Oily exhaust gas, up to 19 m³/h, enters a mist filter from below through this part. Heights are from its lower face.

Below, it mates with a KF25 joint to ISO 2861 and a hinged clamp. A steel can of 1.2 sheet surrounds it: the can's floor has a 28.2 hole and lies from 21 to 22.2. The joint must hold oil at 0.5 bar.

Inside the can, a filter element stands on this part at 32. Its foot is 8 thick with a 20.6 bore and a gasket beneath. A spring holds it down. When the element clogs it lifts, by 16 at most; gas must then escape under it, and afterwards the element must find its seat again.

Oil that gathers on the can's floor returns through a duckbill valve made for a 4 mm hole. One per pump, 2,400 a year.

Since it joins a mild steel can, S235 bar is the simple choice: it welds to the sheet and is painted with it. All but the cross holes is lathe work.

The neck keeps the flange's 28 up to the shoulder at 32, where it steps in to a 20 mm pilot. That leaves a ring 4 wide for the element's gasket. The pilot ends at 52 and is straight for 18, more than the 16 of lift, so the element cannot come off it; a chamfer helps it on.

Four 6 mm cross holes are the bypass. Centred at 35.5, they lie behind the element's foot while it is seated, and are fully open after 6.5 of lift. Together they give 113 mm², so 19 m³/h passes at 47 m/s. In normal running gas goes up the 16 mm bore.

The 4 mm hole for the duckbill is at 25.5. Its lower edge is 1.3 above the can's floor, so a thin film of oil always stays.

The model, in build123d:

```python
"""Filter inlet. Its pilot guides the element further than that can lift; a clogged element uncovers the cross holes.

It is drawn upside down: its lower face lies on z = 0, and heights run toward -z.
"""

from math import radians, tan
from build123d import *

def slope(angle):
    return tan(radians(angle))


KF_D = 40
KF_RECESS = 26.2
KF_RECESS_L = 2.5
KF_RIM = 3
KF_TAPER = 15
KF_NECK = 28
KF_BORE = 24
KF_BACK = KF_RIM + (KF_D - KF_NECK) / 2 * slope(KF_TAPER)
PILOT_D, PILOT_BORE, PILOT_ROOT, ELEMENT_SEAT, PILOT_END = 20, 16, 29, 32, 52  # from the filter's lower flange
BYPASS_D, BYPASS_Z, RETURN_D, RETURN_Z = 6, 35.5, 4, 25.5
ADD = Mode.ADD
CUT = Mode.SUBTRACT


def across(x):
    return Plane.YZ.offset(x)


def flank(y):
    return Plane.XZ.offset(-y)


def rise(plane, sketch, length, taper=0, mode=ADD):
    """Extrudes a sketch from a plane, with its normal or against it; the draft narrows it."""
    solid = extrude(sketch, abs(length), dir=(0, 0, 1), taper=taper, mode=Mode.PRIVATE)
    add(plane * (solid if length > 0 else solid.mirror(Plane.XY)), mode=mode)


def bosses(plane, spots, d, length, taper=0, mode=ADD):
    with BuildSketch() as sketch:
        with Locations(*spots):
            Circle(d / 2)
    rise(plane, sketch.sketch, length, taper, mode)


def holes(plane, spots, d, depth, taper=0):
    bosses(plane, spots, d, depth, taper, CUT)


def turned(profile, mode=ADD, arc=360):
    """Revolves points (r, z) about z."""
    with BuildSketch(Plane.XZ) as sketch:
        Polygon(*profile, align=None)
    revolve(sketch.sketch, Axis.Z, arc, mode=mode)


KF_OUTSIDE = [(KF_D / 2, 0), (KF_D / 2, -KF_RIM), (KF_NECK / 2, -KF_BACK)]
KF_INSIDE = [(KF_BORE / 2, -KF_RECESS_L), (KF_RECESS / 2, -KF_RECESS_L), (KF_RECESS / 2, 0)]
PILOT = [(KF_NECK / 2, -ELEMENT_SEAT), (PILOT_D / 2, -ELEMENT_SEAT), (PILOT_D / 2, 2 - PILOT_END), (PILOT_D / 2 - 1, -PILOT_END)]

with BuildPart() as part:
    turned([*KF_OUTSIDE, *PILOT, (PILOT_BORE / 2, -PILOT_END), (PILOT_BORE / 2, -PILOT_ROOT), (KF_BORE / 2, -PILOT_ROOT), *KF_INSIDE])
    holes(flank(PILOT_D), [(0, -BYPASS_Z)], BYPASS_D, 2 * PILOT_D)
    holes(across(-PILOT_D), [(0, -BYPASS_Z)], BYPASS_D, 2 * PILOT_D)
    holes(across(0), [(0, -RETURN_Z)], RETURN_D, KF_NECK)

result = part.part
```
